Water and leaves enter an underwater vacuum through this part, at 46 L/min and about 1 m/s, and it also carries the two wheels. With x running back from the nose and z = 0 at the wheel axis, it starts behind a slanted nose face with a 43 × 26 mm opening centred at z = 0.5. That face crosses z = 0 at x = 3.4 and leans 13.6° forward toward the top.

Its back face, at x = 33.2, seats a rubber flap 1.5 mm thick, clamped by two 2.9 mm screws at y = ±12, z = 17.5. The screws enter bosses that end at x = 31.2. A soft seal lip lands on the same face along an outline of about 83 × 45 mm, centred at z = 2.5.

Wheel pins of 4 mm, 22 mm long under the head, lie at x = 10.5. A rib of the nose cap stands 0.3 mm outside each pin's head. Each wheel is 10 mm wide, centred at y = ±37.5, and may carry 50 N. Chlorinated water; 50,000 a year.

One moulding in ASA does both jobs, so the wheels need no separate frame. The passage is 38 × 21 mm at the mouth, about 780 mm², which gives 1 m/s at 0.77 L/s. It widens slightly toward the back for draft, so nothing wedges on the way in.

The 2 mm flange measures 87 × 50 mm and reaches past the seal lip all round. Two spacers 1.2 mm high stand under the flap's clamp. They stop the screws once the 1.5 mm rubber is squeezed by 0.3 mm.

Each wheel pin sits 11.4 mm deep in a lug, twice its 5.3 mm overhang to the wheel's middle. The seat is only 0.02 mm tight, because a heavy press could craze ASA. Moulding scatter can use that up, so the cap's ribs keep even a loose pin in. Side pins in the mould form these seats, and the lugs are cored from behind to avoid thick sections. The front end is cut to the slant of the nose.

CAD program (CadQuery, mm):

```python
"""Inlet duct. The duct from the mouth to the flap."""

import math
import cadquery as cq

DRAFT, RIB_DRAFT = 1, 0.6
CLEAR = 3.2
OUTSIDE = 55  # the lugs are drawn this far out, then trimmed
NOSE = [(-8.7, 50), (8.6, -21.4, 14), (27, -22.3), (40, -41), (70, -41), (70, 50)]  # side outline of the cap's face and chin
MOUTH_W, MOUTH_H, MOUTH_R, MOUTH_Z, DUCT_WALL = 38, 21, 4, 0.5, 2  # 780 mm2
WHEEL_W = 10
WHEEL_X = 10.5
WHEEL_Y = 37.5
WHEEL_PLAY = 0.3
AXLE_D = 4
AXLE_L = 22
AXLE_TIGHT = 0.02
INLET_FACE, INLET_T, INLET_SCREW_Y, INLET_SCREW_Z = 33.2, 2, 12, 17.5
FLAP_T = 1.5
FLAP_SQUEEZE = 0.3
SPACER_D = 5.4
BAG_Z = 2.5
BAG_W, BAG_H = 90, 52
BAG_CORNERS = [(42.2, 13, 20), (32.8, BAG_H / 2, 8)]  # between its side and its top: y, z, radius


def tan(degrees):
    return math.tan(math.radians(degrees))


def across(x, y=0, z=0):
    """The cross plane at x: sketch axes Y and Z."""
    return cq.Workplane("YZ", origin=(x, y, z))


def shrunk(corners, inset):
    """Anticlockwise corners (u, v) or (u, v, radius), with every side moved inward."""
    moved = []
    for before, here, after in zip(corners[-1:] + corners[:-1], corners, corners[1:] + corners[:1]):
        point = cq.Vector(*here[:2])
        a, b = (point - cq.Vector(*before[:2])).normalized(), (cq.Vector(*after[:2]) - point).normalized()
        point = point + cq.Vector(0, 0, 1).cross(a + b) * (inset / (1 + a.dot(b)))
        moved.append((point.x, point.y, *(r - inset * math.copysign(1, a.cross(b).z) for r in here[2:])))
    return moved


def outline(corners, workplane):
    """A closed wire through corners (u, v), rounded where they are (u, v, radius)."""
    runs = []
    for before, here, after in zip(corners[-1:] + corners[:-1], corners, corners[1:] + corners[:1]):
        point = cq.Vector(*here[:2])
        if len(here) == 2:
            runs.append([point])
            continue
        a, b = (cq.Vector(*before[:2]) - point).normalized(), (cq.Vector(*after[:2]) - point).normalized()
        half, r = a.getAngle(b) / 2, here[2]
        reach = r / math.tan(half)
        runs.append([point + a * reach, point + (a + b).normalized() * (r / math.sin(half) - r), point + b * reach])
    wire = workplane.moveTo(runs[0][0].x, runs[0][0].y)
    for i, run in enumerate(runs):
        if i > 0:
            wire = wire.lineTo(run[0].x, run[0].y)
        if len(run) == 3:
            wire = wire.threePointArc((run[1].x, run[1].y), (run[2].x, run[2].y))
    return wire.close()


def rounded(width, height, radius):
    """A rectangle with rounded corners."""
    return cq.Sketch().rect(width, height).vertices().fillet(radius)


def flipped(corners):
    """The other half of a symmetric outline."""
    return [(u, -v, *radius) for u, v, *radius in corners[::-1]]


def bag_corners(grown):
    """The section of the filter bag behind the flap, about its own middle, grown all round."""
    side = [*flipped(BAG_CORNERS), (BAG_W / 2, 0, 20), *BAG_CORNERS]
    return shrunk([*side, *[(-y, -z, *radius) for y, z, *radius in side]], -grown)


AXLE_SEAT = WHEEL_Y - WHEEL_W / 2 - WHEEL_PLAY
AXLE_HEAD = WHEEL_Y + WHEEL_W / 2 + WHEEL_PLAY
AXLE_FLOOR = AXLE_HEAD - AXLE_L
INLET_SCREWS = [(INLET_SCREW_Y, INLET_SCREW_Z), (-INLET_SCREW_Y, INLET_SCREW_Z)]


def duct_mouth():
    """The duct ends just behind the cap's slanted face."""
    (x0, z0), (x1, z1, _) = shrunk(NOSE, 0.5)[:2]
    return cq.Plane(origin=(x0, 0, z0), xDir=(0, 1, 0), normal=(z0 - z1, 0, x1 - x0))


flange = INLET_FACE - INLET_T
duct = outline(bag_corners(-1), across(flange, z=BAG_Z)).extrude(INLET_T)
duct = duct.union(
    across(flange, z=MOUTH_Z)
    .placeSketch(rounded(MOUTH_W + 2 * DUCT_WALL + 0.7, MOUTH_H + 2 * DUCT_WALL + 0.7, MOUTH_R + DUCT_WALL))
    .extrude(-flange - 2, taper=RIB_DRAFT)
)

# lugs for the wheel pins
lugs = outline(
    [(WHEEL_X - 4.2, -4.2, 4), (flange, -4.6), (flange, 4.6), (WHEEL_X - 4.2, 4.2, 4)], cq.Workplane("XZ")
).extrude(OUTSIDE, both=True)
tip, root = (AXLE_SEAT + (x - WHEEL_X) * tan(RIB_DRAFT) for x in (0, INLET_FACE))
lugs = lugs.intersect(
    cq.Workplane("XY")
    .polyline([(0, -tip), (INLET_FACE, -root), (INLET_FACE, root), (0, tip)])
    .close()
    .extrude(10, both=True)
)
duct = duct.union(lugs)

duct = duct.cut(
    across(INLET_FACE, z=MOUTH_Z)
    .placeSketch(rounded(MOUTH_W + 0.7, MOUTH_H + 0.7, MOUTH_R))
    .extrude(-INLET_FACE - 3, taper=RIB_DRAFT)
)

# the lugs are cored
core = (
    across(INLET_FACE, y=(AXLE_SEAT + AXLE_FLOOR - 1) / 2)
    .placeSketch(rounded(AXLE_SEAT - AXLE_FLOOR - 2.4, 5.2, 1))
    .extrude(WHEEL_X + 4.5 - INLET_FACE, taper=DRAFT)
)
duct = duct.cut(core).cut(core.mirror("XZ", (0, 0, 0)))

duct = duct.union(across(INLET_FACE).pushPoints(INLET_SCREWS).circle(SPACER_D / 2).extrude(FLAP_T - FLAP_SQUEEZE))
duct = duct.cut(across(INLET_FACE).pushPoints(INLET_SCREWS).circle(CLEAR / 2).extrude(3, both=True))

# countersunk holes for the wheel pins, open outward
pin_r, sink_r = (AXLE_D - AXLE_TIGHT) / 2, AXLE_D / 2 + 0.3
pin_hole = (
    cq.Workplane("XY", origin=(WHEEL_X, 0, 0))
    .polyline([
        (0, AXLE_FLOOR),
        (pin_r, AXLE_FLOOR),
        (pin_r, AXLE_SEAT - (sink_r - pin_r) / tan(82 / 2)),
        (sink_r, AXLE_SEAT),
        (sink_r, AXLE_HEAD),
        (0, AXLE_HEAD),
    ])
    .close()
    .revolve(360, (0, 0, 0), (0, 1, 0))
)
duct = duct.cut(pin_hole).cut(pin_hole.mirror("XZ", (0, 0, 0)))

duct = duct.cut(cq.Workplane(duct_mouth()).rect(300, 300).extrude(-60))

result = duct
```
